Users of a robot hang their tool's hose from an M8 eye bolt under the elbow, and want an edge beside it to clamp hose clips on. The eye screws into a milled flat on an aluminium boss; from the eye's axis the flat reaches 13 mm forward and 13 mm outward to the boss's edges, and 19 mm inward and 34 mm back to steps 3 mm high, and it has an M6 thread 24 mm behind the eye. The clips need at least 15 mm of free edge outward of the boss and 25 mm forward of it, and may pull with 100 N; the eye's shank is 13 mm long and its thread 12 mm deep, the place gets splashed and knocked, and 300 arms a year each need one.

The job is a ledge at the eye that can't turn. A flat plate does it, held by the eye bolt through a 9 mm hole and by an M6 screw through a second one. With one fastener alone, a tugged hose would keep knocking it against the steps.

The plate is 75 × 50 mm, and stops at least 1 mm short of the steps. It extends 42 mm forward and 32 mm outward of the eye, which leaves 29 and 19 mm free beyond the boss for clips. A 100 N pull down on the front edge bends the plate most at the eye's hole, 42 mm behind that edge: 100 × 42 × 6 / ((50 − 9) × 4²) = 38 MPa, so 4 mm mild steel is ample. The thickness also leaves 9 mm of the eye's shank in the aluminium.

With no bends, the part is one laser cut. Its corners have a 5 mm radius and its cut edges are tumbled blunt, so they don't cut hoses or hands, and powder coat keeps off rust.

CAD program (build123d, mm):

```python
"""Eye plate. The origin is on the eye's axis, at the boss's flat; -x is forward, +y outward and +z down."""

import math
from dataclasses import dataclass
from build123d import *

PITCH = {3: 0.5, 4: 0.7, 5: 0.8, 6: 1, 8: 1.25, 10: 1.5, 12: 1.75}
TAP_DRILL = {3: 2.5, 4: 3.3, 5: 4.2, 6: 5, 8: 6.8, 10: 8.5, 12: 10.2}
CLEARANCE = {3: 3.4, 4: 4.5, 5: 5.5, 6: 6.6, 8: 9, 10: 11, 12: 13.5}
DRILL_POINT = 140


def outline(points, round_by=0):
    with BuildSketch() as sketch:
        with BuildLine():
            Polyline(*points, close=True)
        make_face()
        if round_by:
            fillet(sketch.vertices(), round_by)
    return sketch.sketch.face()


def section(profile):
    """Half of a round piece, as (r, z), to be revolved about z."""
    return Plane.XZ * outline(profile)


def disc(r, at=(0, 0)):
    return Face(Wire.make_circle(r, Plane((*at, 0))))


def spun(profile, face=Plane.XY):
    return face * Solid.revolve(section(profile), 360, Axis.Z)


@dataclass
class Cut:
    """Like holes that go into a face: drilled, tapped, reamed, or a milled round seat."""
    kind: str
    face: Plane
    d: float
    depth: float
    spots: tuple = ((0, 0),)
    through: bool = False
    lead: float = 0         # lead-in chamfer
    above: float = 0        # metal stands this high over the face
    fit: bool = False       # H7
    pitch: float = 0        # a fine thread
    spare: float = 2        # the drill goes this much deeper than the reamer
    cone: float = 90        # included angle of the lead-in

    @property
    def thread_pitch(self):
        return self.pitch or PITCH[self.d]

    @property
    def drill_d(self):
        return {"tap": self.d - self.pitch if self.pitch else TAP_DRILL.get(self.d), "ream": self.d - 0.2}.get(self.kind, self.d)

    @property
    def drill_depth(self):
        return self.depth + (0 if self.through or self.kind in ("drill", "seat") else 3 * self.thread_pitch if self.kind == "tap" else self.spare)

    def cutter(self):
        r, core, ramp = self.d / 2, self.drill_d / 2, self.lead / math.tan(math.radians(self.cone / 2))
        mouth = [(0, self.above), (r + self.lead, self.above)] + ([(r + self.lead, 0)] if self.above and self.lead else []) + ([(r, -ramp)] if self.lead else [])
        if self.through or self.kind == "seat":
            return spun([*mouth, (r, -self.depth), (0, -self.depth)])
        step = [(r, -self.depth), (core, -self.depth)] if core < r else []
        return spun([*mouth, *step, (core, -self.drill_depth), (0, -self.drill_depth - core / math.tan(math.radians(DRILL_POINT / 2)))])


def machine(cuts):
    """Cuts these holes and seats into the piece that is being built."""
    tools = [(cut.cutter(), cut) for cut in cuts]
    if tools:
        add([tool.moved(cut.face.location * Pos(*spot)) for tool, cut in tools for spot in cut.spots], mode=Mode.SUBTRACT)


@dataclass
class Bolts:
    """A set of cap screws; grip is what they pass before their thread."""
    size: int
    length: int
    grip: float
    spots: list

    def clear(self, face, depth=None, above=0):
        return Cut("drill", face, CLEARANCE[self.size], depth or self.grip, self.spots, True, above=above)

    def tap(self, face, through=0):
        return Cut("tap", face, self.size, through or self.length - self.grip + 2 * PITCH[self.size], self.spots, bool(through))

    def sink(self, face, d, depth, above=0):
        return Cut("seat", face, d, depth, self.spots, above=above)


SHELF_BOLT = Bolts(6, 16, 4, [(0, 0)])


def pierced(shape, bolts, *more):
    """A flat outline with the screws' holes and other openings."""
    with BuildSketch() as sketch:
        add(shape)
        with Locations(*bolts.spots):
            Circle(CLEARANCE[bolts.size] / 2, mode=Mode.SUBTRACT)
        for opening in more:
            add(opening, mode=Mode.SUBTRACT)
    return sketch.sketch.face()


def shelf_flat():
    return pierced(outline([(-42, -18), (33, -18), (33, 32), (-42, 32)], 5), Bolts(6, 0, 0, [(24, 0)]), disc(CLEARANCE[8] / 2))


flat = shelf_flat()
thick = SHELF_BOLT.grip
cuts = ()

with BuildPart() as piece:
    extrude(flat, thick, (0, 0, 1))
    machine(cuts)

result = piece.part
```
